Hot refrigerant gas has to get from the compressor to the condenser of a small R134a circuit, at up to 19 bar. Take the mouth of the compressor's outlet as datum: x right, y back, z up. It opens upwards. The condenser's inlet opens to the right, at x 155, y 219, z 49. Both are copper sockets of 6.2 mm bore, and take 8 mm of tube.

In between stands the condenser's sheet-metal shroud. Its front face is at y 176, its right side at x 144, and its top at z 68. A fan in front of it reaches up to z 19. The round guard of the centrifuge's chamber has a radius of 205 about x 332, y 30. The deck closes the space at z 99.

The compressor rocks on rubber feet at each start, and the joints must not crack. 800 a year.

The inlet faces away from the compressor, so the pipe has to pass the shroud and come back to it. It rises from the outlet to z 49, runs back above the fan, crosses 5 mm in front of the shroud, turns back beside it and enters the condenser from the right. On the way it clears the chamber's guard by about 8 mm.

That takes four bends. The long legs, 168 and 176 mm between corners, also let the compressor rock, since they flex and spare the joints.

The tube is soft copper, which bends easily and brazes to the copper sockets. It measures 6 mm outside, leaving 0.1 mm all round for the braze. With a 1 mm wall, 19 bar gives 1.9 x 4 / (2 x 1) = 3.8 MPa. All bends have one radius of 18 mm, three diameters, so a single bender tool makes them without flattening the tube. Both ends are straight where they enter the sockets.

The model, in CadQuery:

```python
"""Discharge pipe. The mouth of the compressor's outlet, the brief's datum, is at (-244, 332, 215) here; the axes point the same way."""

import cadquery as cq

CY = 362
LINE_D = 6
LINE_WALL = 1
PIPE_BEND = 18
SOCKET = 8
COIL_LEAD = 12  # with PIPE_BEND, puts the outlet 30 mm in front of the guard's axis
COIL_END = PIPE_BEND + COIL_LEAD
COMPRESSOR, STUB_X, STUB_Z = (-222, 280), 22, 215
STUB_Y = CY - COIL_END
FIN_X = -281
FIN_Y = 551
FIN_T = 0.2
FIN_PITCH = 2
FINS = 90
FIN_L = (FINS - 1) * FIN_PITCH + FIN_T
ROW_PITCH, ROWS, CONDENSER_Z = 30, 8, 159
ROW_Z = [CONDENSER_Z + (i - (ROWS - 1) / 2) * ROW_PITCH for i in range(ROWS)]
TUBE_END_X = FIN_X + FIN_L + 14
SHROUD_Y = 508
DISCHARGE_PATH = [(COMPRESSOR[0] - STUB_X, STUB_Y, STUB_Z - SOCKET)] + [(x, y, ROW_Z[-1]) for x, y in (
    (COMPRESSOR[0] - STUB_X, STUB_Y), (COMPRESSOR[0] - STUB_X, SHROUD_Y - 8), (-68, SHROUD_Y - 8), (-68, FIN_Y), (TUBE_END_X - SOCKET, FIN_Y))]

path = cq.Wire.makePolygon([cq.Vector(*p) for p in DISCHARGE_PATH]).fillet(PIPE_BEND)
tube = (
    cq.Workplane("XY", origin=DISCHARGE_PATH[0])
    .circle(LINE_D / 2)
    .circle(LINE_D / 2 - LINE_WALL)
    .sweep(path)
)

result = tube
```
